- Carries the floor, and in places a transformer, across a steel base frame that bears on its foundation only along the outer edges.
- Datum: middle of the frame, underside at z = 0.
- Side channels: 100 mm high, 5 mm thick, backs at x = ±1250, flanges 50 mm wide pointing inward. The member joins them at both ends.
- Floor: 3 mm steel sheets lie at z = 100. Two sheets may meet on the member's centre line, and both are welded there.
- Two of the members stand 820 mm apart, with an oil tray 770 mm wide between them.
- Load: two rollers of 5.5 kN each, 820 mm apart, rolling along the member.
- Outdoors, over a damp cable space.
- 720 a year.

The rolling pair is worst just off the middle. On a span of 2450 mm it gives 5.5 x 2040² / (2 x 2450) = 4.7 kN m.

I fold a channel from 4 mm sheet, 100 mm high to fill the frame's depth and 50 mm wide, which is what the tray leaves. Its section modulus is about 22.6 cm³, so the stress is 207 MPa. S355 gives a margin of 1.7; S235 would give 1.1.

The flanges stop at x = ±1200, where the side channels' flanges begin. The web runs on to x = ±1245 and butts against their backs, so the shear goes straight from web to web. There it is only 76 mm high, which leaves 7 mm to each side flange for the weld.

Where two floor sheets meet on the 50 mm top flange, one has 25 mm to lie on. The other, on the web's side, has 17 mm, as the bend rounds off 8 mm; the seam itself still lies on flat steel. Laser and press brake make it without tooling.

CAD program (CadQuery, mm):

```python
"""Cross member. Folded channel; its web runs on between the side channels' flanges."""

import cadquery as cq

MODULE_W = 2500
BASE_H, BASE_FLANGE, BASE_T, CROSS_T = 100, 50, 5, 4

half, mid = BASE_FLANGE / 2, CROSS_T / 2
length = MODULE_W - 2 * BASE_FLANGE

# Folded channel, open towards +y, bent at an inside radius of CROSS_T
inside = (
    cq.Workplane("XY", origin=(0, CROSS_T, CROSS_T))
    .box(length, BASE_FLANGE, BASE_H - 2 * CROSS_T, centered=(True, True, False))
    .edges("|X and <Y")
    .fillet(CROSS_T)
)
channel = (
    cq.Workplane("XY")
    .box(length, BASE_FLANGE, BASE_H, centered=(True, True, False))
    .edges("|X and <Y")
    .fillet(2 * CROSS_T)
    .cut(inside)
)

# Web, running on past the channel's ends
web = cq.Workplane("XY", origin=(0, mid - half, 3 * CROSS_T)).box(
    MODULE_W - 2 * BASE_T, CROSS_T, BASE_H - 6 * CROSS_T, centered=(True, True, False)
)

result = channel.union(web)
```
